A bent spout is held in its socket by a union nut. The nut can't pass the bend, so it is slid on from the straight end, and a loose collar must then give it something to push on.

- Spout: 25.4 mm pipe with a groove 23.8 mm in diameter and 3.15 mm wide.
- Nut: 31 mm bore round the collar; its flange has a 25.8 mm hole and presses on the collar's face.
- Fitted by hand over the pipe's end, without tools; it must not come out once the nut is over it.
- The pressure of 0.5 bar in the 25.6 mm socket tries to push the spout out.
- The spout turns when the nut is slack.
- Acid or alkali may reach it, at up to 50 °C.
- 5,000 a year.

The collar has to open over 25.4 mm and close to 23.8 mm, so it is a split ring with a 3 mm slit. Passing the pipe adds π × 1.6 = 5 mm to the slit and strains the ring by about 1.4 % opposite it, which PP takes.

It is 3 mm thick, 0.15 mm less than the groove. The outside is 30.6 mm, so the nut's bore leaves 0.2 mm all round and the ring can't spring open in use. The nut's flange overlaps it by 2.4 mm, ample for 0.05 × 515 = 26 N.

It is moulded flat. The gate is on a small flat opposite the slit, 0.6 mm below the round. That keeps the gate's stub clear of the nut's bore without trimming it flush.

CAD program (CadQuery, mm):

```python
"""Union collar. Snaps into its groove once the nut is on the spout; the nut's bore then keeps it from opening."""

import cadquery as cq

COLLET_D, COLLET_BORE, COLLET_T, COLLET_SLIT = 30.6, 23.8, 3, 3  # the spout's collar is a split ring, as the nut can't pass the bend
COLLET_FLAT = COLLET_D / 2 - 0.6  # from the axis; the flat sinks the gate's vestige clear of the nut's bore

flat = cq.Workplane("XY", origin=(COLLET_FLAT, 0, 0)).box(
    COLLET_D, COLLET_D, COLLET_T, centered=(False, True, False)
)
slit = cq.Workplane("XY", origin=(-COLLET_D, 0, 0)).box(
    COLLET_D, COLLET_SLIT, COLLET_T, centered=(False, True, False)
)

collar = (
    cq.Workplane("XY")
    .circle(COLLET_D / 2)
    .circle(COLLET_BORE / 2)
    .extrude(COLLET_T)
    .cut(flat)
    .cut(slit)
)

result = collar
```
